Design the insulation between the end faces of a motor's stator core and the coils wound over its teeth. Heights are in mm from the core's end face.

- Core: bore 94, twelve teeth 13 wide, slot floors at radius 70.
- Slot liners, 0.3 thick, lie on the teeth's flanks and stand 2 out of the core.
- Each tooth gets 85 turns of 1.06 wire, wound under tension between radius 51.5 and 67.5. The coil's inner end builds up 5.6 above whatever it is wound on, and must not slip toward the rotor.
- A housing register, 146 to 154 in diameter, ends 4 above the core at one end. Inside 114 diameter, a steel ring lies 18 above it.
- 400 V drive, windings up to 155 °C, impregnating resin.
- One at each end of the core: 6,000 a year, the same part for both.

Heat, resin and wire tension call for PPS with 40% glass. At 6,000 a year, moulding covers all twelve teeth with one piece, parted at its flat back.

A ring, 149 mm outside and 3 mm high, joins twelve spokes. It slips under the housing register with 1 mm to spare. Each spoke covers a tooth's end, 4 mm high, with its upper edges rounded by 1.7 mm so that the wire isn't bent sharply. It is 12.2 mm wide at the foot, narrower than the tooth, so the liners stand free beside it.

At the inner end a 2 mm fence rises 11 mm. The coil there reaches 4 + 5.6 = 9.6 mm, so no turn can slide over it, and the steel ring is still 7 mm away. The spokes are hollowed 1.6 mm deep from the back, which brings their walls to about 2 to 2.4 mm and avoids sink marks.

CAD program (CadQuery, mm):

```python
"""End insulator. A ring with a spoke on each tooth's end. The coil is wound over the spoke, and a fence keeps it off the rotor."""

import math
import cadquery as cq

DRAFT = 1  # degrees, outside of the moulding
CORE_DRAFT = 2  # inside
CHAMFER = 0.5  # here, how far each spoke runs into the ring
SLOTS = 12
TOOTH_W = 13
SLOT_FLOOR = 70
LINER_T = 0.3
COIL_FROM = 51.5
COIL_OVER = 4
COIL_R = 2
INSULATOR_RING, INSULATOR_PLAY, INSULATOR_WALL, FENCE_T, FENCE_H = (149, 143, 3), 0.2, 2.4, 2, 11


def spoke_hollow():
    """What is cored out of the end insulator's spoke on +x."""
    outline = (
        cq.Sketch()
        .rect(SLOT_FLOOR - COIL_FROM - 2, TOOTH_W - 2 * INSULATOR_WALL)
        .vertices()
        .fillet(2)
    )
    # Its narrow end is the floor, and is rounded.
    return (
        cq.Workplane("XY", origin=((COIL_FROM + SLOT_FLOOR) / 2, 0, 0))
        .placeSketch(outline)
        .extrude(COIL_OVER - INSULATOR_WALL, taper=CORE_DRAFT)
        .faces(">Z")
        .edges()
        .fillet(1)
    )


width, fence_x = TOOTH_W - INSULATOR_PLAY, COIL_FROM - INSULATOR_PLAY - FENCE_T / 2
foot = (width - 0.6) / 2
top = foot - COIL_OVER * math.tan(math.radians(DRAFT))

fence = (
    cq.Workplane("XY", origin=(fence_x, 0, 0))
    .rect(FENCE_T, width)
    .extrude(FENCE_H, taper=DRAFT)
)
spoke = (
    cq.Workplane("YZ", origin=(fence_x, 0, 0))
    .polyline([(-foot, 0), (foot, 0), (top, COIL_OVER), (-top, COIL_OVER)])
    .close()
    .extrude(INSULATOR_RING[1] / 2 + CHAMFER - fence_x)
    .edges("|X and >Z")
    .fillet(COIL_R - LINER_T)
    .union(fence)
    .cut(spoke_hollow())
)

outside, inside, length = INSULATOR_RING
insulator = cq.Workplane("XY").circle(outside / 2).circle(inside / 2).extrude(length)
for i in range(SLOTS):
    insulator = insulator.union(spoke.rotate((0, 0, 0), (0, 0, 1), i * 360 / SLOTS))

result = insulator
```
